The shaft of a miniature propeller motor keeps the rotor on its axis and stops the propeller pulling it off. Motor torque does not pass through it. Heights are from the motor's mounting face.

- Two ball bearings with 2 mm bores, up to 0.008 mm under size, at 0.5 to 3.0 and 8.3 to 10.8. The shaft has to slide into them at assembly.
- An aluminium rotor hub with a bore of 2.000 to 2.010 mm, from 11.03 to 15. The shaft goes in from above, must hold without slipping and ends flush at 15.
- A DIN 6799 clip, size 1.5 and 0.4 mm thick, between -0.5 and -0.1, takes the pull through a washer under the lower bearing.
- The room below the mounting face is 2 mm deep.
- Pull: 3 N upward. Speed: up to 27,500 rpm, outdoors.
- 200,000 needed each year.

One shaft has to slide in two bearings and grip in a hub, so it gets two diameters. The journal is 1.99 mm, which still enters a bearing bore of 1.992. The seat is 2.024 mm at its upper limit, at most 0.024 mm tight in the hub. A 0.5 mm taper joins them and leads the seat in as the shaft is pressed down from above.

I use 420 stainless because it hardens and stands outdoor air. The shaft is turned and grooved from bar and hardened. Then seat, taper and journal are ground in one plunge, which keeps them on one axis.

The clip's groove is 1.5 mm in diameter and 0.5 mm wide, and the clip bears on its outer flank. Even if the clip's lugs touch only a third of the 1.3 mm² shoulder, 3 N is about 7 MPa. Below the groove 0.8 mm of shaft remains, ending at -1.3, inside the room given. Both ends have 0.3 mm chamfers.

The part in CadQuery (millimetres):

```python
"""Shaft."""

import cadquery as cq

HEIGHT = 15
BEARING_BORE = 2
LOWER_BEARING_Z = 0.5
CORE_H = 6
CORE_Z = 4.8
CORE_TOP = CORE_Z + CORE_H
SHAFT_D = BEARING_BORE - 0.01  # slides into inner rings that are up to 0.008 under size
SHAFT_END, SHAFT_CHAMFER = -1.3, 0.3
SHIM_T = 0.2
END_PLAY = 0.03
WASHER_T = 0.6
CLIP_BORE = 1.5
CLIP_T = 0.4
CLIP_Z = LOWER_BEARING_Z - WASHER_T - CLIP_T
GROOVE_W = 0.5  # 0.44 in DIN 6799; a common 0.5 blade cuts this in one plunge, and the clip bears on the outer flank
HUB_Z = CORE_TOP + SHIM_T + END_PLAY
HUB_BORE = 2
SHAFT_SEAT_D, SHAFT_TAPER = HUB_BORE + 0.024, 0.5  # the shaft's press seat in the hub, H7/u6 at its upper limit, and the ground taper that leads it in
SHAFT_SEAT_Z = HUB_Z + SHAFT_TAPER

shaft = (
    cq.Workplane("XZ")
    .polyline(
        [
            (0, SHAFT_END),
            (SHAFT_D / 2, SHAFT_END),
            (SHAFT_D / 2, HUB_Z),
            (SHAFT_SEAT_D / 2, SHAFT_SEAT_Z),
            (SHAFT_SEAT_D / 2, HEIGHT),
            (0, HEIGHT),
        ]
    )
    .close()
    .revolve(360, (0, 0, 0), (0, 1, 0))
    .faces("<Z or >Z")
    .edges()
    .chamfer(SHAFT_CHAMFER)
)

# Groove for the DIN 6799 clip
groove = (
    cq.Workplane("XY")
    .workplane(offset=CLIP_Z)
    .circle(SHAFT_D)
    .circle(CLIP_BORE / 2)
    .extrude(GROOVE_W)
)

result = shaft.cut(groove)
```
